Design the plate that joins two lift chains to a robot's carriage. The datum is the carriage's rear face, on its centreline. The 24 mm carriage plate has four holes for M10 screws, 24 mm apart across and 92 mm up; the screws reach 17 mm past the face. The chains run vertically 30 mm to either side, their pitch lines 39.2 mm behind the face, and are gripped by two toothed bars, 8 mm thick and 82 mm long, that stand on this plate. A keeper plate behind the chains is drawn up by two M8 screws, 22 mm above and below centre, put in from the carriage side. The column begins 58 mm behind the face. Together the chains pull up to 9.3 kN. At the ends of travel the plate meets Ø30 rubber buffers, centred 20 mm behind the face. Quantity: 60 a year.

The pull acts 39.2 mm behind the carriage, so it tries to peel the plate off: 9.3 kN x 39.2 mm = 365 N m. Over screw rows 92 mm apart that is 4 kN a row, or 2 kN a screw, little for M10.

The anchor is a block of S355, 90 x 120 x 20 mm, milled, drilled and tapped; the toothed bars are welded on. At 20 mm thick it takes the full 17 mm of thread, and its ends cover half of each buffer's face.

The 90 mm width leaves 11 mm outside each bar for its weld, and the 120 mm height leaves 19 mm beyond the bars' ends.

The keeper's M8 heads would hold the plate off the carriage, so they are sunk 10.5 mm into its front.

CAD program (CadQuery, mm):

```python
"""Chain anchor. Z = 0 is its rear face, toward the column; the face at Z = 20 lies on the carriage. Y is up."""

import cadquery as cq

CLEAR = {5: 5.5, 6: 6.6, 8: 9, 10: 11, 12: 13.5, 16: 17.5}
SINK = {5: 9.5, 6: 11, 8: 15, 10: 18, 12: 20, 16: 26}
ANCHOR_W = 90
ANCHOR_H = 120
ANCHOR_T = 20
ANCHOR_SCREWS, CLAMP_SCREWS, CLAMP_SINK = (24, 92), [(0, -22), (0, 22)], 10.5

result = (
    cq.Workplane("XY")
    .box(ANCHOR_W, ANCHOR_H, ANCHOR_T, centered=(True, True, False))
    .faces(">Z")
    .workplane(origin=(0, 0, 0))
    .rarray(*ANCHOR_SCREWS, 2, 2)
    .hole(10)
    .faces(">Z")
    .workplane(origin=(0, 0, 0))
    .pushPoints(CLAMP_SCREWS)
    .cboreHole(CLEAR[8], SINK[8], CLAMP_SINK)
)
```
